A valve stem 21.9 mm thick is sealed by soft packing in a 34 mm bore. We need the piece that presses on that packing, 1,500 a year. With the mouth of the bore as datum, new packing ends at −8 mm, and wear must be followed for at least 10 mm more. The cast face round the mouth is crowned, up to +1 mm at its middle. Two M12 studs stand 62 mm apart, one each side of the stem, and reach +36 mm; their nuts are 18 mm across flats and pull 2.5 kN together. The arms of a yoke stand 77 mm apart at right angles to the line of the studs, and close in to 47 mm at its boss. The boss is at +55 mm, and the piece, still on the stem, must rise far enough to leave 18 mm of working room over the bore. Hot water may weep past.

Pressing deep in a bore while being pulled from two sides asks for a sleeve with an oval flange. One phosphor bronze sand casting gives both; it resists the water and runs safely beside the stem.

The sleeve is 33.75 mm across, 0.25 mm under the bore, and 21 mm long. With 8 mm in the bore at the start, 12 to 13 mm remains for wear. The flange is 11 mm thick, which makes 32 mm in all and leaves about 22 mm free when the gland is slid up to the boss.

The flange is 39 mm wide at the middle and narrows to 26 mm round the studs, so it passes easily between the arms. The stud holes are 13.5 mm, so that the sleeve, not the studs, finds the centre. The 22.5 mm bore clears the stem. The flange's sides have 2° of draft; sleeve and bore are turned in one chucking to run true.

The model, in FreeCAD:

```python
"""Gland. The origin is on the stem's axis at the flange's underside, 13 mm above the mouth of the bore on new packing."""

import math
import FreeCAD as App
import Part
from FreeCAD import Vector

DRAFT = 2
BREAK = 1
LOOSE = 0.25
LUG_D = 26
BOX_BORE = 34
GLAND_W, GLAND_T, GLAND_SLEEVE, GLAND_BORE = 39, 11, 21, 22.5
GLAND_CENTRES = 62
GLAND_HOLE = 13.5
SLEEVE_R = (BOX_BORE - LOOSE) / 2
LUGS = [(0, -GLAND_CENTRES / 2), (0, GLAND_CENTRES / 2)]


def oval(width, lug_d, z):
    """Outline of the flange, so wide at the middle."""
    end = GLAND_CENTRES / 2
    way = math.asin((width - lug_d) / GLAND_CENTRES)
    ax, ay = width / 2 * math.cos(way), width / 2 * math.sin(way)
    bx, by = lug_d / 2 * math.cos(way), end + lug_d / 2 * math.sin(way)

    def arc(a, b, c):
        return Part.Arc(Vector(*a, z), Vector(*b, z), Vector(*c, z)).toShape()

    def line(a, b):
        return Part.LineSegment(Vector(*a, z), Vector(*b, z)).toShape()

    return Part.Wire([
        arc((ax, -ay), (width / 2, 0), (ax, ay)),
        line((ax, ay), (bx, by)),
        arc((bx, by), (0, end + lug_d / 2), (-bx, by)),
        line((-bx, by), (-ax, ay)),
        arc((-ax, ay), (-width / 2, 0), (-ax, -ay)),
        line((-ax, -ay), (-bx, -by)),
        arc((-bx, -by), (0, -end - lug_d / 2), (bx, -by)),
        line((bx, -by), (ax, -ay)),
    ])


# The draft narrows the flange towards its underside
inset = GLAND_T * math.tan(math.radians(DRAFT))
flange = Part.makeLoft(
    [
        oval(GLAND_W - 2 * inset, LUG_D - 2 * inset, 0),
        oval(GLAND_W, LUG_D, GLAND_T),
    ],
    True,  # solid
    True,  # ruled
)

sleeve = Part.makeCylinder(SLEEVE_R, GLAND_SLEEVE, Vector(0, 0, -GLAND_SLEEVE))
rim = [e for e in sleeve.Edges if e.BoundBox.ZMax < -GLAND_SLEEVE / 2]
sleeve = sleeve.makeChamfer(BREAK / 2, rim)

bore = Part.makeCylinder(
    GLAND_BORE / 2, GLAND_SLEEVE + GLAND_T + 2, Vector(0, 0, -GLAND_SLEEVE - 1)
)
holes = [
    Part.makeCylinder(GLAND_HOLE / 2, GLAND_T + 2, Vector(x, y, -1))
    for x, y in LUGS
]

gland = flange.fuse(sleeve).cut(bore)
for hole in holes:
    gland = gland.cut(hole)

result = gland.removeSplitter()
Part.show(result)
```
